We need a planet gear for the slow stage of a small winch gearbox, 600 a year, three to each box. It meshes with an 18-tooth sun and a fixed 66-tooth ring, both module 1 with a 20° pressure angle, at a centre distance of 21 mm. A bronze bush, 8 mm outside and 8 mm long, is pressed into it and turns at about 400 rpm on a pin that is fixed in the stage's carrier. The carriers on either side leave 8.5 mm between their faces.

At the winch's peak of 10.5 N m each tooth contact carries 83 N. If the cords are yanked out to their stop, expect about 410 N for a moment. The gearbox is closed and packed with grease.

Ring and sun leave (66 − 18) / 2 = 24 teeth, so the tip diameter is 26 mm. The teeth are thinned by 0.08 mm for backlash.

The yank settles the material. With a 7 mm face, 410 N puts roughly 170 MPa into a tooth root, far more than a plastic gear bears. Case-hardened 16MnCr5 takes it and keeps a hard flank against the sun. The blank is turned, hobbed, hardened and ground.

The face is 7 mm, not the full 8 of the bush. The bush then stands out 0.5 mm at each end and takes the rubbing on the carriers, so the gear's own sides stay clear. The 8 mm bore leaves 6.75 mm of steel under the teeth, enough for a press fit, and its chamfer at one end starts the bush straight.

CAD program (build123d, mm):

```python
"""Second planet gear."""

from math import acos, cos, hypot, pi, radians, sin, tan
from build123d import *

MODULE = 1
PLANET_TEETH = 24
BACKLASH = 0.08
PRESSURE_ANGLE = 20
PLANET_TIP = MODULE * (PLANET_TEETH + 2)
BUSH_D = 8
SLOW_FACE = 7
SLOW_OUTSIDE, SLOW_INSIDE = ((PLANET_TIP, 0, 0.3), (PLANET_TIP, SLOW_FACE, 0.3)), ((BUSH_D, 0), (BUSH_D, SLOW_FACE, 0.3))


def chamfered(contour):
    """A contour's points, with its chamfers; the first and the last corner meet the end faces."""
    points = []
    for k, (d, z, *size) in enumerate(contour):
        if not size:
            points.append((d, z))
            continue
        for other in (contour[k - 1], contour[(k + 1) % len(contour)]):
            span = hypot((other[0] - d) / 2, other[1] - z)
            points.append((d + (other[0] - d) * size[0] / span, z + (other[1] - z) * size[0] / span))
    return points


def half_section(outside, inside=None):
    """The sketch that a turned piece is revolved from."""
    inside = inside or ((0, outside[0][1]), (0, outside[-1][1]))
    with BuildSketch(mode=Mode.PRIVATE) as section:
        Polygon(*[(d / 2, z) for d, z in chamfered((*outside, *inside[::-1]))], align=None)
    return Plane.XZ * section.face()


def flank(teeth, root, tip, thin):
    """(radius, half angle of the tooth) up an involute flank."""
    pitch = MODULE * teeth / 2
    base = pitch * cos(radians(PRESSURE_ANGLE))
    involute = lambda r: tan(acos(min(base / r, 1))) - acos(min(base / r, 1))
    start = max(root, base)
    return [(r, (pi * MODULE / 2 - thin) / 2 / pitch + involute(pitch) - involute(r)) for r in (start + (tip - start) * k / 4 for k in range(5))]


def toothed(teeth, root, tip, thin, turn=0):
    """The outline of a gear, with a tooth on +x."""
    side, edges = flank(teeth, root, tip, thin), []
    for k in range(teeth):
        at = lambda r, angle: (r * cos(angle + radians(turn) + 2 * pi * k / teeth), r * sin(angle + radians(turn) + 2 * pi * k / teeth))
        for hand in (-1, 1):
            edges.append(Edge.make_three_point_arc(*[at(r, hand * half) for r, half in side[::2]]))
            if side[0][0] > root:
                edges.append(Edge.make_line(at(root, hand * side[0][1]), at(side[0][0], hand * side[0][1])))
        edges += [Edge.make_line(at(tip, -side[-1][1]), at(tip, side[-1][1])), Edge.make_line(at(root, side[0][1]), at(root, 2 * pi / teeth - side[0][1]))]
    return Face(Wire(edges))


def spur(teeth):
    return toothed(teeth, MODULE * (teeth / 2 - 1.25), MODULE * (teeth / 2 + 1.05), BACKLASH)


outside = SLOW_OUTSIDE
inside = SLOW_INSIDE

with BuildPart() as gear:
    revolve(half_section(outside, inside), Axis.Z)
    extrude(spur(PLANET_TEETH), outside[-1][1], dir=(0, 0, 1), mode=Mode.INTERSECT)

result = gear.part
```
